Two lift cylinders flank a drill boom, and one 50 mm pin joins both to the structure between them. Design the cross-piece that carries this pin. From the boom's middle plane, the cylinder eyes are centred 180 mm to each side and are 50 mm wide; leave them 1 mm of side play. The supporting side plates are welded to the cross-piece, and in the worse of its two places their outer faces are only 100 mm from the middle. Each cylinder pushes with 134 kN at working pressure. The pin must not turn or creep out. Each rig takes two, so 120 a year.

The cylinders sit outside the side plates, so this piece is a beam overhanging at both ends. From plate to eye centre is 80 mm, and 134 kN there gives 10.7 kN·m.

A thick sleeve fits the pin and is simple to turn from S355. With a 50 mm bore and 80 mm outside, its section modulus is 42.6 cm³ and the stress 251 MPa, without counting the pin's help. At 70 mm outside it would pass 400 MPa and yield.

The length is 308 mm, which ends each side 1 mm short of the eye and supports the pin as far out as possible. Near one end, 12 mm in, an M10 hole is tapped through the wall. A screw there bears on the pin and holds it. The end edges have 1 mm chamfers.

The model, in build123d:

```python
"""Trunnion. z runs along the pin from the end near the screw; the boom's middle plane is at z = 154."""

from build123d import *

CUT = Mode.SUBTRACT
EYE_GAP = 1
PIN_L = 50
LIFT_Y = 180
LIFT_EYE = 50
TRUNNION_D = 80
SET_SCREW = 12
TRUNNION = 2 * (LIFT_Y - LIFT_EYE / 2 - EYE_GAP)


def outline(points):
    """A face through corners (x, y); a third number rounds that corner."""
    turning = sum(a[0] * b[1] - a[1] * b[0] for a, b in zip(points, [*points[1:], points[0]]))
    with BuildSketch() as face:
        Polygon(*[p[:2] for p in (points if turning > 0 else points[::-1])], align=None)
        for x, y, radius in (p for p in points if len(p) == 3):
            fillet(face.vertices().sort_by_distance((x, y, 0))[0], radius)
    return face.sketch


def half_section(points):
    """(radius, z) corners, to be revolved about z."""
    return Plane.XZ * outline(points)


def sleeve_section(outside, bore, length, edge=1):
    r, s = outside / 2, bore / 2
    return half_section([(s + edge, 0), (r - edge, 0), (r, edge), (r, length - edge), (r - edge, length), (s + edge, length), (s, length - edge), (s, edge)])


def rod(d, a, b):
    a, b = Vector(a), Vector(b)
    return Solid.make_cylinder(d / 2, (b - a).length, Plane(a, z_dir=b - a))


def boss(outside, bore, length):
    with BuildPart() as sleeve:
        revolve(sleeve_section(outside, bore, length), Axis.Z)
    return sleeve.part


with BuildPart() as trunnion:
    add(boss(TRUNNION_D, PIN_L, TRUNNION))
    add(rod(10, (0, 0, SET_SCREW), (TRUNNION_D, 0, SET_SCREW)), mode=CUT)

result = trunnion.part
```
